Black bolt heads decorate the shoulders and elbows of a toy robot, four to a robot and 400,000 a year, all alike. Each sits on a flat round end, 16.4 mm across at the shoulder and 17.2 mm at the elbow, with a 2.7 mm hole in its centre. At the elbow the hole opens after 1.9 mm into a pocket where the forearm's stub turns, and nothing may reach into it. They stand out further than the faces round them, so they often hit the floor first when the robot falls, and they mustn't catch on clothes.

A low dome glances off the floor and gives cloth nothing to hook on. The stud is 13 mm across, so it leaves a visible ring of the arm round it. It rises from a 0.8 mm rim to 2.8 mm in the middle on one arc, level at the crown.

The elbow sets the peg's length. The hole is 1.9 mm deep there, so the peg is 1.8 mm long and ends 0.1 mm short of the pocket. That length serves the shoulder too, and one shape does for all four places. The peg is 2.6 mm thick with a small lead-in, and cement under the flat back does the holding.

At 2.8 mm the dome can be moulded solid in black ABS. With a flat back and a central peg, it needs only a plain two-part mould, and many fit in one tool.

The model, in CadQuery:

```python
"""Large stud."""

import math
import cadquery as cq

LEAD_IN = 0.3
PEG_D, PEG_L = 2.6, 2.2
STUD_D = 13
STUD_H = 2.8


def peg(length, diameter=PEG_D):
    return cq.Workplane("XY").circle(diameter / 2).extrude(-length).faces("<Z").edges().chamfer(LEAD_IN)


def stud(diameter, height):
    r, rim = diameter / 2, 0.8
    rise = height - rim
    dome_r = (r**2 + rise**2) / (2 * rise)
    half_angle = math.asin(r / dome_r) / 2
    middle = (dome_r * math.sin(half_angle), height - dome_r * (1 - math.cos(half_angle)))
    button = (
        cq.Workplane("XZ")
        .moveTo(0, 0)
        .lineTo(r, 0)
        .lineTo(r, rim)
        .threePointArc(middle, (0, height))
        .close()
        .revolve(360, (0, 0), (0, 1))
    )
    return button.union(peg(PEG_L - 0.4))


result = stud(STUD_D, STUD_H)
```
